The gear housing of a small robot drive is open on one side and needs a lid that also holds the inner ends of its shafts. Positions are x/z in mm from the output shaft's axis, x rearward and z up; depth runs from the housing's rim into the lid.

- Output shaft: a 4 x 9 x 4 mm ball bearing at 0/0, with 30 N on it. The shaft's end reaches 4.2 mm deep.
- Gear pins, 2 mm, at 10.26/10.95 and 24.75/14.81, reach 2.9 mm deep, with up to 40 N each.
- Two 2 mm locating dowels at -12/9.5 and 40.5/18.5 reach equally deep.
- The housing has screw holes for 2 mm screws at -12/17.5, 15/-4.5, 38.8/11 and 16/30.8.
- Its rim spans x -17.9 to 44.3 and z -8 to 39.3, with a round sump of 13.6 mm radius about the shaft.
- A second drive leaves 6.8 mm of depth, screw heads included.
- Grease must stay in. 100 a year.

Shaft spacing matters most here, so all five seats sit in one lid and are reamed, and the two dowels line it up with the housing. The lid is PETG, printed on its outer face with the bores upright, which keeps them round.

It is 4.8 mm thick. The 4 mm bearing is pressed in from the housing side and rests on a lip 0.8 mm thick. The lip's 7.8 mm opening leaves the inner ring and shaft free. Only the bearing closes that opening, so it must be a shielded one (684 ZZ) to keep the grease in.

The pin and dowel holes are 2.05 mm wide and 3.2 mm deep, so they stay blind, keep grease in and shut the pins in place. With 40 N on 2 x 2.6 mm behind the lead-in, the plastic sees about 8 MPa.

The edge follows the housing's rim. Round the sump it swells to the same 13.6 mm radius, with a 3.8 mm bevel on the outside. Four 2.4 mm holes pass the screws.

The model, in CadQuery:

```python
"""Right gear cover.

The output shaft's axis is at x = 87.5, z = 38.5. The housing's rim is at y = 6.8, and depth into the lid runs toward -y.
"""

import math
import cadquery as cq

CLEAR = 2.4
LEAD_IN = 0.3
PRESS = 0.05  # of bearings and bushes in reamed seats
RUNNING = 0.05  # of pins and shafts in reamed holes
OUTPUT = (87.5, 38.5)
MOTOR = (119, 65)
COVER_Y = 2
CASE_Y = 6.8
CASE_FRONT = 69.6
CASE_BOTTOM = 30.5
CASE_R = 12.8
CASE_BACK, CASE_CREST, CASE_CHIN = 66.5, (100.5, 73), (128, 46)
SUMP_R = 13.6
SUMP_BEVEL = 3.8
STRUT_TOP = 58
CASE_SCREWS = [(75.5, 56), (102.5, 34), (126.3, 49.5), (103.5, 69.3)]
DOWELS = [(75.5, 48), (128, 57)]  # they run through the case into the cover
MODULE = 0.5
MOTOR_TEETH, PINION_TEETH, WHEEL_TEETH = 10, 16, 44
FIRST_ANGLE = 240
GEAR_PIN_D = 2
GEAR_PIN_Y = 3.9
GEAR_PIN_SLIP = GEAR_PIN_D + RUNNING  # holes for the gear pins and dowels
BEARING_684 = (4, 5.6, 6, 9, 4)  # bore, inner ring, outer ring, outside, width
BEARING_LIP, BEARING_LIP_D = 0.8, 7.8


def polar(centre, radius, angle):
    return centre[0] + radius * math.cos(math.radians(angle)), centre[1] + radius * math.sin(math.radians(angle))


def heading(a, b):
    return math.degrees(math.atan2(b[1] - a[1], b[0] - a[0]))


MESH = MODULE * (PINION_TEETH + WHEEL_TEETH) / 2
FIRST = polar(MOTOR, MODULE * (MOTOR_TEETH + WHEEL_TEETH) / 2, FIRST_ANGLE)
SECOND = polar(OUTPUT, MESH, heading(OUTPUT, FIRST) + math.degrees(math.acos(math.dist(OUTPUT, FIRST) / 2 / MESH)))


def side_plane(y):
    """The plane of the side view at y: its coordinates are x and z."""
    return cq.Workplane("XZ", origin=(0, y, 0))


def case_outline():
    """The side view of the gear case."""
    crest_x, crest_z = CASE_CREST
    shoulder = (MOTOR[0] - math.sqrt(CASE_R**2 - (crest_z - MOTOR[1]) ** 2), crest_z)
    rear = (MOTOR[0] + CASE_R, MOTOR[1])
    return (
        side_plane(CASE_Y)
        .moveTo(77, CASE_BACK)
        .lineTo(crest_x - 12.5, CASE_BACK)
        .tangentArcPoint(CASE_CREST, relative=False)
        .lineTo(*shoulder)
        .threePointArc((MOTOR[0], MOTOR[1] + CASE_R), rear)
        .lineTo(rear[0], 55)
        .lineTo(*CASE_CHIN)
        .lineTo(103, CASE_BOTTOM)
        .lineTo(CASE_FRONT, CASE_BOTTOM)
        .lineTo(CASE_FRONT, STRUT_TOP)
        .close()
    )


def on_rim(cover, places):
    """Puts places, given as x and z, on the rim's plane, for holes that run toward -y."""
    rim = cq.Workplane("ZX", origin=(0, CASE_Y, 0))
    return cover.copyWorkplane(rim).pushPoints([(z, x) for x, z in places])


def make_right_gear_cover():
    """Closes the open side of the case, and carries the inner bearing and the gear pins."""
    thickness = CASE_Y - COVER_Y
    seat = BEARING_684[3] - PRESS
    # bevelled lid of the sump
    sump = (
        side_plane(CASE_Y)
        .center(*OUTPUT)
        .circle(SUMP_R)
        .extrude(thickness)
        .faces("<Y")
        .edges()
        .chamfer(SUMP_BEVEL)
    )
    cover = case_outline().extrude(thickness).union(sump)
    cover = on_rim(cover, [OUTPUT]).cskHole(seat, seat + 2 * LEAD_IN, 90, depth=thickness - BEARING_LIP)
    cover = on_rim(cover, [OUTPUT]).hole(BEARING_LIP_D)
    cover = on_rim(cover, [FIRST, SECOND, *DOWELS]).cskHole(
        GEAR_PIN_SLIP, GEAR_PIN_SLIP + 2 * LEAD_IN, 90, depth=CASE_Y - (GEAR_PIN_Y - 0.3)
    )
    return on_rim(cover, CASE_SCREWS).hole(CLEAR)


result = make_right_gear_cover()
```
